Two plates hold a toy's water syringe between them. At their pivot end they could splay and let go of the syringe, so they need joining there.

- Inner faces 14.1 mm apart; each plate 2.5 mm thick.
- Slots 5.3 x 2.5 mm, centred 5 mm from the pivot rod's axis. The plates are 11 mm wide here, along the slot's length.
- Room runs from the rod's surface, 1 mm from its axis, to the syringe barrel, 10.5 mm from it.
- The boom's bars pass outside, 19.3 mm apart, and must not be rubbed.
- Loads are light: the plates only try to lean.
- No glue, and no tool beyond the fingers.
- 40,000 a year.

To stop the plates leaning, the tie needs broad shoulders more than strength. It is a flat piece 14.1 mm wide between the plates and 11 mm long, the full width of the plates at that point.

A 5.5 mm tab on each side grips the 5.3 mm slot. The tabs make it 19.1 mm overall, so they end flush and leave 0.1 mm a side to the boom's bars. Chamfers of 0.4 mm guide them in.

At 2.5 mm thick it stays 2.75 mm clear of the rod and more than 4 mm clear of the barrel. It is laser-cut plywood, so it matches the slots.

The part in FreeCAD (millimetres):

```python
"""Cradle tie. Joins the two plates at their pivot end; its shoulders keep them parallel, and so their grip on the syringe.

Drawn flat on z = 0; the pivot rod's axis runs along Y at z = -3.75, and the syringe lies on the +z side.
"""

import FreeCAD as App
import Part
from FreeCAD import Vector

PLY = 2.5  # basswood craft plywood; the slots are cut to the sheet's true thickness
TAB_LEAD = 0.4  # lead-in on a tab's corners
NIB_R = 0.2  # stubs of the bridges that hold the piece in its press-out sheet; they stand out this far at each end
SMALL_TAB = 5.5
BARREL_D = 14
CHEEK_GAP = BARREL_D + 0.1
LUG_W = 11

x_lug = LUG_W / 2
x_tab = SMALL_TAB / 2
y_lug = CHEEK_GAP / 2
y_tab = y_lug + PLY

# the +y half of the outline, from nib to nib
half = [
    Vector(x_lug, NIB_R, 0),
    Vector(x_lug, y_lug, 0),
    Vector(x_tab, y_lug, 0),
    Vector(x_tab, y_tab - TAB_LEAD, 0),
    Vector(x_tab - TAB_LEAD, y_tab, 0),
    Vector(-x_tab + TAB_LEAD, y_tab, 0),
    Vector(-x_tab, y_tab - TAB_LEAD, 0),
    Vector(-x_tab, y_lug, 0),
    Vector(-x_lug, y_lug, 0),
    Vector(-x_lug, NIB_R, 0),
]
other_half = [Vector(-p.x, -p.y, 0) for p in half]

# nibs
left_nib = Part.Arc(half[-1], Vector(-x_lug - NIB_R, 0, 0), other_half[0])
right_nib = Part.Arc(other_half[-1], Vector(x_lug + NIB_R, 0, 0), half[0])

outline = Part.Wire(
    Part.makePolygon(half).Edges
    + [left_nib.toShape()]
    + Part.makePolygon(other_half).Edges
    + [right_nib.toShape()]
)
tie = Part.Face(outline).extrude(Vector(0, 0, PLY))

result = tie
Part.show(result)
```
